- The fixed magnetic pole of an oil-filled solenoid; it also fastens the solenoid's pressure tube to a valve body.
- Datum: the body's end face, outward positive. The body has an M27 x 1.5 thread from -2.8 to -12.5, and a 27.4 mm mouth above it for a 24 x 2 O-ring.
- A spring, 18 mm outside, must end at +8. Its pad comes out as far as -10.5.
- A 6 mm push pin runs through the middle.
- The armature, 23.84 mm over its iron, waits at 31.8 and must stop at 28.5, with a 0.5 mm shim in between. Pull matters most after 1.3 mm of its travel.
- A non-magnetic ring, 31 mm outside and 24.2 inside, joins on pressure-tight near 30.
- The coil, 31.3 mm bore, slides over everything.
- 210 bar inside. 20,000 a year.

It must carry flux and hold 210 bar. S235 does both, and also brazes; bar turning suits the round shape.

Pressure over the 27.4 mm mouth pulls with 12.4 kN. Tightening the oiled thread to 60 Nm gives about 60 / (0.15 × 0.027) = 15 kN. The weakest section is the relief, 24.2 mm outside and 19 inside: tightening alone gives 15,000 / 176 = 85 MPa. Pressure adds at most its whole pull: (15,000 + 12,400) / 176 = 156 MPa, below the 225 MPa at which S235 bar of this size yields. That relief is also the O-ring's groove and squeezes the 2 mm cord by 20%.

The 19 mm pocket ends at +8 for the spring, and the nose stops at -10, clear of the pad. A 7 mm bore passes the pin.

The face lies at 28. Round it stands a collar to 30.5, bored 24.2 mm, which the armature enters after 1.3 mm, where the pull is needed. Outside, a 20° cone falls from 31 to 25.2 mm and centres the ring for brazing. Two flats, 27 mm apart, take a spanner and stay under the coil's bore.

CAD program (OpenSCAD, mm):

```openscad
// Pole.

$fn = 96;

BODY_L = 92;
SHOULDER_X = 31;
NOSE_D = 27;
ROOM_DEEP = BODY_L / 2 - SHOULDER_X;
PAD_T = 1.5;
SPRING_L = 21.5;
TUBE_D = 31;
COLLAR_BORE = 24.2;
THREAD_LEAD = 1;
NOSE_L = 10;
RELIEF_D = 24.2;
RELIEF_L = 3;
POCKET_D = 19;
PIN_BORE = 7;
POCKET_AT = PAD_T + SPRING_L - ROOM_DEEP;
FLATS = 27;
FLATS_AT = 6;
FLATS_L = 10;
POLE_AT = 28;
TIP_AT = 30.5;
SCARF = 20;  // the brazed cones stand upright in the furnace, and stay shut and centred as the ring grows
TIP_D = 25.2;
CONE_L = (TUBE_D - TIP_D) / 2 / tan(SCARF);
eps = 0.01;

// A cylinder on the z axis.
module rod(d, z0, z1) {
    translate([0, 0, z0])
        cylinder(d = d, h = z1 - z0);
}

difference() {
    union() {
        translate([0, 0, -NOSE_L])
            cylinder(d1 = NOSE_D - 2 * THREAD_LEAD, d2 = NOSE_D, h = THREAD_LEAD);
        rod(NOSE_D, -NOSE_L + THREAD_LEAD, -RELIEF_L);
        rod(RELIEF_D, -RELIEF_L, 0);
        rod(TUBE_D, 0, TIP_AT - CONE_L);
        translate([0, 0, TIP_AT - CONE_L])
            cylinder(d1 = TUBE_D, d2 = TIP_D, h = CONE_L);
    }
    rod(POCKET_D, -NOSE_L - eps, POCKET_AT);
    rod(COLLAR_BORE, POLE_AT, TIP_AT + eps);  // the collar brings the pull up where the ports open
    rod(PIN_BORE, -NOSE_L - 1, TIP_AT + 1);
    for (side = [-1, 1])
        translate([side * (FLATS + TUBE_D) / 2, 0, FLATS_AT + FLATS_L / 2])
            cube([TUBE_D, TUBE_D, FLATS_L], center = true);
}
```
